Please design the wheel for a slow positioning axis, 200 a year. It is driven by a polished steel worm: single start, right-hand, module 0.3, pitch diameter 9 mm, tip diameter 9.45 mm, pressure angle 20°. The centre distance is 31.5 mm.

The wheel also forms the middle of a slip clutch. It sits on a hard-anodised journal of Ø39.96 to 39.985. Above it is a Ø47 shoulder, 3 mm over the worm's axis; below it a Ø49 steel plate presses it up with 300 N. It should slip at 1.6 N·m, and by the worst setting at 2.0 N·m, with all faces greased. Below that it must not move on the journal.

The shop can cut gear teeth, but not a throat to the worm's shape. The worm is sprung into mesh, so smooth running matters more than a tight centre distance.

Centre distance and worm give a pitch diameter of 2 × 31.5 − 9 = 54 mm, so 180 teeth. Phosphor bronze runs well against steel, both in the teeth and on the clutch's faces.

Bore and seating face are turned first, and the teeth are hobbed on them. A straight-hobbed tooth would touch the worm almost at a point. The hob therefore leaves 0.05 mm on each flank, and a copy of the worm laps a throat 2.2 mm wide into it. At 2.0 N·m a tooth takes 2.0 / 0.027 = 74 N, or 74 / (2.2 × 0.3 × 0.46) = 244 MPa at the root; hard bronze yields near 400.

The wheel is 6 mm wide, centred on the worm. Its Ø40 H7 bore has 0.015 to 0.065 mm of play for slipping. With 0.5 mm chamfers the friction faces begin at Ø41: 0.12 × 300 × (22 + 22.5) mm = 1.6 N·m. Roots lie 0.15 mm below the worm's tips.

The model, in CadQuery:

```python
"""Worm wheel."""

import math
import cadquery as cq

EDGE = 0.5
ROTOR_PILOT_D = 40
MODULE, TEETH, PRESSURE, WORM_PD, BACKLASH = 0.3, 180, 20, 9, 0.01
LAP = 0.05
THROAT_W = 2 * math.sqrt((WORM_PD / 2 + LAP / math.tan(math.radians(PRESSURE))) ** 2 - (WORM_PD / 2) ** 2)
WHEEL_PD, WHEEL_W = MODULE * TEETH, 6
WHEEL_OD = WHEEL_PD + 2 * MODULE
LEAD, HELIX = math.pi * MODULE, math.degrees(math.atan(MODULE / WORM_PD))


def wheel_teeth(z):
    """The wheel's outline at height z: involute teeth, turned along their right-hand helix, whose flanks follow the worm across the throat."""
    pitch, pressure = WHEEL_PD / 2, math.radians(PRESSURE)
    wrap = min((math.hypot(WORM_PD / 2, z - WHEEL_W / 2) - WORM_PD / 2) * math.tan(pressure), LAP)
    involute = lambda r: math.tan(a := math.acos(pitch * math.cos(pressure) / r)) - a
    half = lambda r: (LEAD / 2 - BACKLASH + 2 * wrap) / WHEEL_PD + involute(pitch) - involute(r)
    tip, root, twist = WHEEL_OD / 2, pitch - 1.25 * MODULE, (z - WHEEL_W / 2) * math.tan(math.radians(HELIX)) / pitch
    flanks = [(root, -half(root)), (tip, -half(tip)), (tip, half(tip)), (root, half(root))]
    points = [
        cq.Vector(r * math.cos(t := 2 * math.pi * k / TEETH + twist + a), r * math.sin(t), z)
        for k in range(TEETH)
        for r, a in flanks
    ]
    return cq.Wire.makePolygon(points, close=True)


throat = [WHEEL_W / 2 + k * THROAT_W / 4 for k in range(-2, 3)]
blank = cq.Solid.makeLoft([wheel_teeth(z) for z in (0, *throat, WHEEL_W)], True)
wheel = (
    cq.Workplane(obj=blank)
    .faces(">Z")
    .workplane(origin=(0, 0, WHEEL_W))
    .hole(ROTOR_PILOT_D)
    .edges("%CIRCLE")
    .chamfer(EDGE)
)

result = wheel
```
